Filter medium for a pool cleaner, replaced only together with its frame.

- Keep back grit of 0.2 mm and larger, and let about 2,650 L/h of water through.
- The frame is moulded round the medium's edge in polypropylene. It is 220.8 mm square outside with 12 mm corner radii, 4 mm thick, and leaves an opening 198.8 mm square. The medium lies in the middle of that thickness.
- The edge must be held all round and must not show outside the frame.
- Ribs above the medium support it against the flow.
- It is rinsed under a tap and stays in chlorinated water all season.
- 60,000 a year.

For grit of 0.2 mm I choose a weave with 0.15 mm openings. Through 198.8 mm square, 2,650 L/h moves at just 0.019 m/s, so a clean mesh hardly resists the flow.

Woven polyester, 0.3 mm thick, keeps its size when wet, where nylon would slacken. Its open weave also lets the molten frame pass through and lock on, without glue.

I die-cut it flat, 214 mm square. That puts 7.6 mm of mesh inside each bar and leaves 3.4 mm of solid plastic beyond its edge, so no threads come to the surface. The corners have a 9 mm radius and follow the frame's own corners at about the same distance. It needs no holes or hems.

The part in build123d (millimetres):

```python
"""Screen mesh."""

import math
from functools import cache
from build123d import *

def slope(angle):
    return math.tan(math.radians(angle))


MESH_T = 0.3


def rounded(length, width, r, at=(0, 0)):
    with BuildSketch() as flat:
        with Locations(at):
            RectangleRounded(length, width, r) if r else Rectangle(length, width)
    return flat.face()


def prism(face, z0, z1, plane=Plane.XY, draft=0):
    """The flat face drawn from z0 to z1 of the plane, narrowing by the draft."""
    way = face.normal_at() * abs(z1 - z0)
    try:
        solid = Solid.extrude_taper(face, way, draft) if draft else Solid.extrude(face, way)
    except Exception:  # some outlines take no taper, and are lofted
        far = face.outer_wire().offset_2d(-way.length * slope(draft), Kind.INTERSECTION)
        solid = Solid.make_loft([face.outer_wire(), far.moved(Pos(way))], ruled=True)
    if (solid.center().Z > 0) != (z1 > z0):
        solid = solid.mirror(Plane.XY)
    return solid.moved(plane.offset(z0).location)


MESH_SIZE = 214
MESH_CORNER = 9


@cache
def make_screen_mesh():
    """Woven polyester with 0.15 mm openings; z = 0 in its middle."""
    with BuildPart() as mesh:
        add(prism(rounded(MESH_SIZE, MESH_SIZE, MESH_CORNER), -MESH_T / 2, MESH_T / 2))
    return mesh.part


result = make_screen_mesh()
```
